Spinning at 2,250 rpm under a lawn mower, this part carries three loose blades whose tips run at radius 110 mm, and 60,000 are needed a year. It hangs under a hub face, the datum here, which has a 12 mm spigot and three M4 threads at radius 10.5 mm and whose centre screw reaches 6.2 mm down; each blade swings on an M4 screw with 6 mm of thread at radius 83 mm, whose shoulder must seat 7.8 mm below the datum, and a fixed guard lies 8 mm above it. Each blade pulls outward with 13 N, the motor gives up to 0.6 N·m, and stones, wet grass and frequent blade changes are normal.

The disc should be light, tough against stones and smooth underneath, where it slides over cut grass. PA6-GF30, injection moulded with 3.5 mm walls, suits that.

- It is dished. The middle seats on the hub, and the outer part lies lower, with its underside at 7.8 mm where the blade screws seat. The heads of the three hub screws end about 2 mm above that underside, clear of the grass.
- The radius is 95 mm. It covers the pivots, and the blades stand out by about 15 mm to cut.
- A rim 6 mm high and six radial ribs on top stiffen it. The bosses rise 0.8 mm above the hub face, so the guard stays about 7 mm away.
- Each 10 mm boss has a 5 mm hole, 7 mm deep, for a threaded metal insert. Plastic threads wouldn't last through repeated blade changes.

The part in build123d (millimetres):

```python
"""Cutting disc. z runs up along its axis, and the hub face, the datum, lies at z = 89."""

import math
from build123d import *

def tan(degrees):
    return math.tan(math.radians(degrees))


def polar(r, degrees, x=0, y=0):
    return x + r * math.cos(math.radians(degrees)), y + r * math.sin(math.radians(degrees))


def around(r, count, first=0, x=0, y=0):
    return [polar(r, first + 360 * k / count, x, y) for k in range(count)]


CUT = Mode.SUBTRACT
WALL = 3.5
CUT_Z = 80
DISC_R = 95
PIVOT_R = 83
BLADE_SHOULDER = (5.6, 1.2)
HUB_FLANGE = (89, 96)
HUB_SCREW_R = 10.5


def oblong(x, y, length, width, r):
    return [(x + a * length / 2, y + b * width / 2, r) for a, b in ((-1, -1), (1, -1), (1, 1), (-1, 1))]


def outline(corners, grow=0, z=0):
    """A closed wire through corners (x, y, radius) that run anticlockwise, grown outward."""
    points, arcs = [Vector(c[0], c[1], z) for c in corners], []
    for k, p in enumerate(points):
        a, b = (p - points[k - 1]).normalized(), (points[(k + 1) % len(points)] - p).normalized()
        turn = math.atan2(a.cross(b).Z, a.dot(b))
        way, out = math.copysign(1, turn), Vector(a.Y + b.Y, -a.X - b.X).normalized()
        p += out * (grow / math.cos(turn / 2))
        r = max(corners[k][2] + way * grow, 0.3) if len(corners[k]) > 2 and corners[k][2] else 0
        reach = r * abs(math.tan(turn / 2))
        arcs.append((p - a * reach, p - out * (way * r * (1 / math.cos(turn / 2) - 1)), p + b * reach))
    edges = []
    for k, arc in enumerate(arcs):
        edges.append(Edge.make_line(arcs[k - 1][2], arc[0]))
        if (arc[0] - arc[2]).length > 1e-6:
            edges.append(Edge.make_three_point_arc(*arc))
    return Wire(edges)


def plan(corners, grow=0, z=0):
    return Face(outline(corners, grow, z))


def drafted(corners, wide, narrow, grow=0, draft=1):
    """A prism that has the outline at the height wide, and shrinks by its draft toward the height narrow."""
    return Solid.make_loft([outline(corners, grow, wide), outline(corners, grow - abs(narrow - wide) * tan(draft), narrow)], ruled=True)


def pegs(places, wide, narrow, d, draft=0.6):
    """Bosses or holes, d across at the height narrow, and wider by their draft toward the height wide."""
    length, up = abs(narrow - wide), (0, 0, math.copysign(1, narrow - wide))
    planes = [Plane((x, y, wide), z_dir=up) for x, y, *_ in places]
    return [Solid.make_cone(d / 2 + length * tan(draft), d / 2, length, p) if draft else Solid.make_cylinder(d / 2, length, p) for p in planes]


def bores(places, start, end, d):
    return pegs(places, start, end, d, 0)


def rib(a, b, root, tip, thickness=1.6):
    """A drafted rib from a to b, of that thickness at its tip."""
    length, angle = math.dist(a, b), math.degrees(math.atan2(b[1] - a[1], b[0] - a[0]))
    bar = drafted(oblong(length / 2, 0, length, thickness, 0), root, tip, abs(tip - root) * tan(0.6), 0.6)
    return bar.moved(Location((a[0], a[1], 0), angle))


def section(corners, grow=0):
    """A sketch in the XZ plane, from corners (x, z) or (x, z, radius) that run anticlockwise."""
    return Plane.XZ * plan(corners, grow)


low, high, pivots = CUT_Z + BLADE_SHOULDER[1], HUB_FLANGE[0], around(PIVOT_R, 3, 60)
with BuildPart() as disc:
    revolve(section([(6.1, high - WALL), (26, high - WALL, 10), (50, low, 13), (DISC_R, low), (DISC_R - 0.1, low + 6), (DISC_R - 2.4, low + 6), (DISC_R - 2.5, low + WALL), (50.3, low + WALL, 10), (26.3, high, 13), (6.1, high)]), Axis.Z)
    add(pegs(pivots, low + 1, low + 8.6, 10) + [rib(polar(42, a), polar(end, a), low + 2.9, low + 6.5, 1.8) for a, end in zip(range(0, 360, 60), (DISC_R - 1.5, PIVOT_R - 4) * 3)])
    add(bores(pivots, low, low + 7, 5) + bores(around(HUB_SCREW_R, 3), low, high + 1, 4.4), mode=CUT)

result = disc.part
```
